On the drive end of a motor shaft, the bearing's inner ring must be held against its collar, a shaft seal needs something to run on, and the customer's pulley needs a shoulder. One part is to do all three. From the ring's front face, the shaft is 12.005 mm across for 5.8 mm, then tapers to 11 mm at 7.2 mm. The ring is 18.4 mm across. The seal, for a 16 mm running surface, touches 4.4 mm ahead of the ring and is pushed on from the front after this part is fitted. The pulley must seat 7.5 mm ahead of the ring. Thrust is 147 N, the speed up to 4,000 rpm, with oil splash possible; 12,000 a year.

A press fit needs no thread or ring groove in the shaft and leaves no float, so this is a plain sleeve, turned from C45. The seal's lip rubs at 3.4 m/s, so the sleeve is hardened, then ground without feed marks, which would pump oil past the lip.

Its bore is 11.98 mm, 0.025 mm under the shaft. That gives about 93 MPa over some 207 mm² of contact; with a friction of 0.1 it holds 1.9 kN at the nominal fit, far above the 147 N thrust. The shaft's own taper leads it on.

It is 7.5 mm long, so its front face is the pulley's shoulder. The 16 mm track runs to 6.3 mm, past the lip's place. From there a 20° cone narrows to 15.1 mm, which leaves a face 1.6 mm wide for the pulley. For the seal that is 1.1 mm too wide: on a 16 mm shaft DIN 3760 starts the lead-in at 14 mm, and a lip that is narrower than 15.1 mm when free can catch on the face's edge. A 20° cone down to 14 mm would be 2.75 mm long, and its track would end only 0.35 mm past the lip's place. So the seal is pushed on over a tapered cap, set on the shaft's end against the sleeve, that widens from 14 mm to 15.2 mm; the cone then opens the lip the rest of the way, and the cap comes off for the next motor. Whoever renews the seal needs such a cap too.

The model, in build123d:

```python
"""Shaft sleeve. Pressed up to the inner ring at z = 0; its cone leads the seal's lip on from a tapered fitting cap."""

import math
from build123d import *

PILOT_H = 3
FRONT_BEARING = (12, 32, 10, 18.4)  # 6201
FRONT_BEARING_FACE = -3
BEARING_FIT = 0.005
HUB_STOP = PILOT_H + 1.5  # where a pulley or coupling seats, 1.5 clear of the flange's raised pilot; this and FRONT_BEARING_FACE count from the motor flange's face, not from the sleeve's z = 0
SHAFT_SLEEVE_D, SHAFT_SLEEVE_L, SHAFT_SLEEVE_FIT = 16, HUB_STOP - FRONT_BEARING_FACE, 0.025  # clamps the inner ring and carries the seal's lip
SHAFT_SLEEVE_LEAD, SHAFT_SLEEVE_CONE, SHAFT_SLEEVE_CHAMFER = 1.2, 20, 0.3


def lean(depth, angle):
    return depth * math.tan(math.radians(angle))


def half_section(points):
    """A closed outline of (radius, z), to be revolved about Z."""
    with BuildSketch(Plane.XZ) as section:
        with BuildLine():
            Polyline(*points, close=True)
        make_face()
    return section.sketch


FRONT_SEAT_D = FRONT_BEARING[0] + BEARING_FIT

bore, r, long, c = (FRONT_SEAT_D - SHAFT_SLEEVE_FIT) / 2, SHAFT_SLEEVE_D / 2, SHAFT_SLEEVE_L, SHAFT_SLEEVE_CHAMFER
with BuildPart() as sleeve:
    revolve(half_section([(bore + c, 0), (r, 0), (r, long - SHAFT_SLEEVE_LEAD), (r - lean(SHAFT_SLEEVE_LEAD, SHAFT_SLEEVE_CONE), long), (bore, long), (bore, c)]), Axis.Z)

result = sleeve.part
```
